Slugs from the punch, up to 26 mm across, 12 thick and 50 g, drop between the two frame plates of our ironworker. They need a way out to a bin at the left.

The plates' inner faces are 52 mm apart. With x from the machine's middle and z from the floor, the slugs fall from a 33 mm hole at x −278, z 1267. The bin is open from x −571 to −427, with its rim at z 1123. The frame's edge above it is at x −447.

Keep clear of a guide block that fills x −263 to −207 up to z 1244, and of a 50 mm round spacer at x −390, z 1140.

The part must come out to the left, because it bars the way to screws in that block. A hand can't get between the plates, so it is released from behind the rear plate. That plate is 31.75 thick and has 6.6 mm holes at x −339.0, z 1191.1 and x −363.3, z 1177.1. Make 200 a year.

A straight strip at 30° takes the slugs from hole to bin with no moving part. The slope of 0.58 exceeds the friction that I expect, about 0.3, so they should slide by themselves.

It starts at x −257, 4.5 mm past the hole's edge, and is 218 mm long. Its end at x −446 stays just inside the frame and lies over the bin, about 28 mm above the rim.

The part is laser cut from 6.35 mm S235 and bent once. A flange 53 mm long turns down against the rear plate, under the floor, where slugs don't strike it. Its two holes are tapped M6, since no nut could be held between the plates. The sheet's thickness gives six turns of thread. Two screws from behind free the chute.

At the flange it is 51 mm wide, 1 mm less than the gap. Elsewhere the strip ends where the bend would begin and is 35.6 mm wide. A slug's middle still lands on it; whether one can slip on edge through the 15 mm left open is to be tested.

The part in build123d (millimetres):

```python
"""Slug chute."""

import math
from build123d import *

def polar(radius, angle, about=(0, 0)):
    return about[0] + radius * math.cos(math.radians(angle)), about[1] + radius * math.sin(math.radians(angle))


T6 = 6.35
INNER = 26  # half the gap between the plates
FRAME_TOP = 1267
SLUG_CHUTE = ((-257, FRAME_TOP - 2), -1, 218)
CHUTE_BEND = 9
CHUTE_FLANGE = (95, 148)
CHUTE_SCREWS = [(108, -23), (136, -23)]
CHUTE_SECTION = [(INNER, -34), (INNER, 0), (1 - INNER, 0)]
FRONT = (0, -1, 0)
ON_FLOOR = (Align.CENTER, Align.CENTER, Align.MIN)
CUT = Mode.SUBTRACT


def outline(points):
    """A face through corners (x, y) or (x, y, radius)."""
    corners = [p[:2] for p in points]
    if sum(a[0] * b[1] - a[1] * b[0] for a, b in zip(corners, corners[1:] + corners[:1])) < 0:
        corners.reverse()
    with BuildSketch() as sketch:
        Polygon(*corners, align=None)
        for x, y, radius in (p for p in points if len(p) == 3):
            fillet(sketch.vertices().sort_by_distance((x, y, 0))[0], radius)
    return sketch.sketch


def oblong(x0, x1, y0, y1, radius=None):
    return outline([(x, y, radius) if radius else (x, y) for x, y in ((x0, y0), (x1, y0), (x1, y1), (x0, y1))])


def bent(points, thickness, radius):
    """Section of a bent sheet: one face runs through the points, the metal lies to their left."""
    ways = [math.degrees(math.atan2(b[1] - a[1], b[0] - a[0])) for a, b in zip(points, points[1:])]
    near, far = [points[0]], [polar(thickness, ways[0] + 90, points[0])]
    for point, before, after in zip(points[1:], ways, ways[1:]):
        turn = (after - before + 180) % 360 - 180
        near.append((*point, radius + thickness * (turn > 0)))
        far.append((*polar(thickness / math.cos(math.radians(turn / 2)), before + turn / 2 + 90, point), radius + thickness * (turn < 0)))
    return outline([*near, points[-1], polar(thickness, ways[-1] + 90, points[-1]), *reversed(far)])


def layer(face, z0, z1, mode=Mode.ADD, plane=Plane.XY):
    """Extrudes a face from z0 to z1 above a plane."""
    extrude(face.moved(plane.offset(z0).location), amount=z1 - z0, dir=plane.z_dir, mode=mode)


def drill(mouths, way, diameter, depth):
    with Locations(*[Plane(mouth, z_dir=way) for mouth in mouths]):
        Cylinder(diameter / 2, depth, align=ON_FLOOR, mode=CUT)


def chute(side, length):
    """A strip between the frame plates. Its flange is screwed to the rear one, so that it comes off to bare the screws in the guide block.
    It is drawn level: x = 0 is its upper end, z = 0 the top of its floor, y = 0 the middle between the plates, with +y to the rear.
    In the machine that upper end lies at the x and z that SLUG_CHUTE begins with, and the strip falls from there at 30 degrees to the left."""
    with BuildPart() as strip:
        layer(oblong(0, side * length, CHUTE_SECTION[-1][0], INNER - T6 - CHUTE_BEND), -T6, 0)
        layer(bent(CHUTE_SECTION, T6, CHUTE_BEND), *sorted(side * x for x in CHUTE_FLANGE), plane=Plane.YZ)
        drill([(side * x, INNER, z) for x, z in CHUTE_SCREWS], FRONT, 6, T6)
    return strip.part


result = chute(*SLUG_CHUTE[1:])
```
